A lifted carriage must be locked to the drive below it, and released when it is parked. The locking piece swings on a 6 mm shoulder screw with 6 mm between head and bracket; from that pivot the carriage's rear face lies 10 mm in front, and a 5 mm catch pin, crosswise, stands 1 mm behind and 32 mm below when carried. On parking, a fixed 5 mm pin that points forwards, 1.3 mm below the pivot and 30.5 to 42.5 mm behind it, must swing the piece clear so that the catch pin can leave downwards; a 3 mm spring on the carriage, 12.1 mm above the pivot, pushes it shut with 1 to 2.5 N. A snag pulls the catch pin down with 1460 N; clean air, 200 a year.

The catch pin sits 1 mm behind the pivot's line, so a downward pull turns the hook further shut, until its heel rests on the carriage. The spring only has to close it.

The nose lies 0.2 mm under the pin. A toe reaching 34 mm back stands on the fixed pin when parked and turns the hook 12°, which takes the nose about 1.6 mm clear. A 45° slope under the nose lets the catch pin push past from below if the hook is already shut.

The shank is 9 mm wide and 5.8 mm thick, with the pull 7.5 mm off its middle: 28 MPa of tension plus 140 MPa of bending, about 170 MPa.

Wear on nose, toe and bore asks for hardness, so it is stainless 420, laser cut and drilled soft, then hardened. Faces and bore are ground afterwards, leaving 0.2 mm of side play and a bore of 6.05 mm. A shallow pocket holds the spring.

CAD program (CadQuery, mm):

```python
"""Latch hook. It lies flat, with its pivot along z; x points forwards to the carriage and y up, with the hook shut. The drive's stall pull of 1460 N loads its shank with 168 MPa, tension and bending together; the slope under its nose lets the catch pin in from below."""

import math
import cadquery as cq

SEAT_Y = 17
BLOCK_H = 13
PLATE_BACK = SEAT_Y + BLOCK_H
LATCH_Y = 20
LATCH_PLAY = 0.2
HOOK_T = 5.8
HOOK_R = 2
PIVOT_D = 6
HOOK_BORE, HEEL = PIVOT_D + 0.05, PLATE_BACK - LATCH_Y
LATCH_PIN_D = 5
CATCH, TOE, KNUCKLE = (-1, -32), (-34, -4), (6.5, 6)  # centres; the catch lies inside the pivot's line, so that a pull shuts the hook
NOSE = CATCH[1] - LATCH_PIN_D / 2 - LATCH_PLAY
TOE_TIP = TOE[1] - HOOK_R * math.sqrt(2)
HOOK = [(2.5, NOSE), (2.5, -38), (-4.5, -45), (-13, -45), (-13, TOE_TIP + 5), (TOE[0] + 5, TOE_TIP + 5), (TOE[0], TOE_TIP), (TOE[0] - 5, TOE_TIP + 5), (TOE[0], 5),
        (-6, 8), (-6, 17), (2, 17), (2, KNUCKLE[1] + HOOK_R), (KNUCKLE[0] + HOOK_R, KNUCKLE[1] + HOOK_R), (KNUCKLE[0] + HOOK_R, -3), (HEEL, -6), (HEEL, -12), (-4, -16), (-4, NOSE)]
SPRING_POCKET, SPRING_SUNK, SPRING_SEAT = 3.4, 1.5, (2, 12.5)

hook = (
    cq.Workplane("XY")
    .polyline(HOOK).close()
    .extrude(HOOK_T)
    .edges("|Z").fillet(HOOK_R)
    .faces(">Z").workplane(origin=(0, 0, 0))
    .hole(HOOK_BORE)
)

spring_pocket = (
    cq.Workplane("YZ", origin=(*SPRING_SEAT, HOOK_T / 2))
    .circle(SPRING_POCKET / 2)
    .extrude(-SPRING_SUNK)
)

result = hook.cut(spring_pocket)
```
